- Closes the left end of an aluminium bar pull on a tool drawer or cupboard door, so that hands and sleeves don't meet a sawn edge.
- Datum: the pull's end face, x = 0 on the plane where the pull sits on the drawer or door.
- The pull's section has a foot 12 mm deep and 24 mm high, and a finger hook that arches out to x = 34 mm. The foot's corners have 1.5 mm radii. The hook is 4 mm thick with round ends. With y = 0 at the foot's mid-height, its centre line runs from x = 9, y = 5 towards x = 32, y = 13, then down to y = -11, and the corner between is rounded to 9 mm.
- The foot is hollow, from x = 4 to 10 mm and 20 mm high, with 2 mm corner radii. The hollow is open at the end.
- An M4 screw enters the hollow from the back, 8 mm in from the end face, and stops between x = 7.6 and 8.8 mm.
- The pull itself must seat on the drawer or door, not the cap.
- It has to go in by hand and stay there through knocks and years of use.
- 18,000 a year.

The quantity pays for a mould, and ABS is tough enough for knocks. The visible part is a 3 mm plate with the pull's own outline, cut back to x = 0.3 mm so that the pull always seats first.

A 14 mm peg goes into the hollow foot. It is 0.2 mm smaller than the hollow on each side. Beyond its first 3 mm it tapers by 1 degree, which guides it in and helps it out of the mould. The peg is hollow from its tip, with walls of about 1.1 to 1.5 mm, so no thick lump shrinks and marks the outer face.

Two pointed crush ribs, 0.3 mm high, on each broad face of the first 3 mm hold the peg. An extruded hollow of this size varies by about ±0.15 mm or more, so with a plain peg, even one only 0.08 mm larger than the hollow, some caps would be loose and others too tight to push in by hand. Across its ribs the peg measures 5.6 + 2 x 0.3 = 6.2 mm. In hollows 5.85 to 6.15 mm wide, the ribs are squashed by 0.35 to 0.05 mm in all, and the peg itself keeps at least 0.25 mm of play. In the tightest, the four crests are flattened over about 3 mm². At 100 MPa, about twice the yield stress of ABS, and a friction of 0.3, that takes about 90 N, a firm push with the palm. The ribs' ends slope towards the tip, so that they start easily. In a hollow wider than 6.2 mm, only the screw holds the cap.

Friction alone might let go in time, so the pull's own screw pins the cap. A 4.8 mm cross hole, 8 mm along the peg, lets the screw through the peg's wall. The hole costs a side pin in the mould, but saves a separate fastener.

CAD program (FreeCAD, mm):

```python
"""Left cap. Its hollow peg has crush ribs and a drafted lead. The pull's screw passes through the peg and pins it."""

import math

import FreeCAD as App
import Part
from FreeCAD import Vector

PULL_OUT = 34
PULL_H = 24
PULL_BASE = 12
CAP_T = 3
PULL_WALL, PULL_BACK, PULL_EDGE = 2, 4, 8
CAP_CLEAR = 0.3                        # off the drawer or door, so that the pull seats on its metal
PEG_L, PEG_SEAT, PEG_WALL, PEG_CLEAR, PEG_HOLE = 14, 3, 1.5, 0.2, 4.8
RIB_H, RIB_Y, RIB_END = 0.3, 6, 1      # crush ribs: height, distance from the peg's middle, length of the sloped end

HOOK_R = 9                             # bend of the hook's centre line
PEG_X = (PULL_BACK + PULL_BASE - PULL_WALL) / 2


def pull_body():
    """A foot on x = 0, and a finger hook that arches over and down."""
    x0, y0 = PULL_BASE - 3, 5
    x, top, tip = PULL_OUT - PULL_WALL, PULL_H / 2 + 1, 1 - PULL_H / 2
    slope = math.atan2(top - y0, x - x0)
    nx, ny = -math.sin(slope), math.cos(slope)
    # centre of the bend
    half = (slope + math.pi / 2) / 2
    cx = x - HOOK_R
    cy = top - HOOK_R * math.tan(half)
    mx, my = math.cos(half), math.sin(half)
    outer, inner = HOOK_R + PULL_WALL, HOOK_R - PULL_WALL

    p1 = Vector(x0 + PULL_WALL * nx, y0 + PULL_WALL * ny, 0)
    p2 = Vector(cx + outer * nx, cy + outer * ny, 0)
    p3 = Vector(x + PULL_WALL, cy, 0)
    p4 = Vector(x + PULL_WALL, tip, 0)
    p5 = Vector(x - PULL_WALL, tip, 0)
    p6 = Vector(x - PULL_WALL, cy, 0)
    p7 = Vector(cx + inner * nx, cy + inner * ny, 0)
    p8 = Vector(x0 - PULL_WALL * nx, y0 - PULL_WALL * ny, 0)
    outline = Part.Wire([
        Part.makeLine(p1, p2),
        Part.Arc(p2, Vector(cx + outer * mx, cy + outer * my, 0), p3).toShape(),
        Part.makeLine(p3, p4),
        Part.Arc(p4, Vector(x, tip - PULL_WALL, 0), p5).toShape(),
        Part.makeLine(p5, p6),
        Part.Arc(p6, Vector(cx + inner * mx, cy + inner * my, 0), p7).toShape(),
        Part.makeLine(p7, p8),
        Part.makeLine(p8, p1),
    ])
    hook = Part.Face(outline).extrude(Vector(0, 0, CAP_T))

    foot = Part.makeBox(PULL_BASE, PULL_H, CAP_T, Vector(0, -PULL_H / 2, 0))
    upright = [e for e in foot.Edges if e.Vertexes[0].Z != e.Vertexes[1].Z]
    return foot.makeFillet(1.5, upright).fuse(hook)


def pull_hollow(z, grow):
    """Outline of the pull's hollow at height z. The corner centres stay put as it grows."""
    x = (PULL_BASE - PULL_BACK - PULL_WALL) / 2 - 2
    y = PULL_H / 2 - PULL_WALL - 2
    corners = [
        Vector(PEG_X + sx * x, sy * y, z)
        for sx, sy in ((-1, -1), (1, -1), (1, 1), (-1, 1))
    ]
    core = Part.Face(Part.makePolygon(corners + corners[:1]))
    return core.makeOffset2D(2 + grow).OuterWire


def rib_square(x, y, z, r):
    """A square on edge, r from its middle to its corners."""
    return Part.makePolygon([
        Vector(x + r, y, z),
        Vector(x, y + r, z),
        Vector(x - r, y, z),
        Vector(x, y - r, z),
        Vector(x + r, y, z),
    ])


front = Part.makeBox(CAP_CLEAR, PULL_H, CAP_T, Vector(0, -PULL_H / 2, 0))

seat = Part.Face(pull_hollow(-PEG_SEAT, -PEG_CLEAR)).extrude(Vector(0, 0, PEG_SEAT))
lead_draft = (PEG_L - PEG_SEAT) * math.tan(math.radians(1))
lead = Part.makeLoft(
    [pull_hollow(-PEG_SEAT, -PEG_CLEAR), pull_hollow(-PEG_L, -PEG_CLEAR - lead_draft)], True, True
)

# The ribs are square bars on edge, sunk into the peg's broad faces until only RIB_H stands out
rib_x = (PULL_BASE - PULL_BACK - PULL_WALL) / 2 - PEG_CLEAR - RIB_H
rib_places = [(PEG_X + sx * rib_x, sy * RIB_Y) for sx in (-1, 1) for sy in (-1, 1)]
rib_r = 2 * RIB_H
rib_end_r = rib_r - math.sqrt(2) * RIB_END * math.tan(math.radians(15))
ribs = [
    Part.Face(rib_square(x, y, RIB_END - PEG_SEAT, rib_r)).extrude(Vector(0, 0, PEG_SEAT - RIB_END))
    for x, y in rib_places
]
rib_ends = [
    Part.makeLoft(
        [rib_square(x, y, RIB_END - PEG_SEAT, rib_r), rib_square(x, y, -PEG_SEAT, rib_end_r)], True, True
    )
    for x, y in rib_places
]

hollow_draft = PEG_L * math.tan(math.radians(1))
hollow = Part.makeLoft(
    [pull_hollow(-PEG_L, -PEG_WALL), pull_hollow(0, -PEG_WALL - hollow_draft)], True, True
)
screw = Part.makeCylinder(PEG_HOLE / 2, PULL_BASE, Vector(0, 0, -PULL_EDGE), Vector(1, 0, 0))

cap = pull_body().cut(front).multiFuse([seat, lead] + ribs + rib_ends)
cap = cap.cut(hollow).cut(screw).removeSplitter()

result = cap
Part.show(result)
```
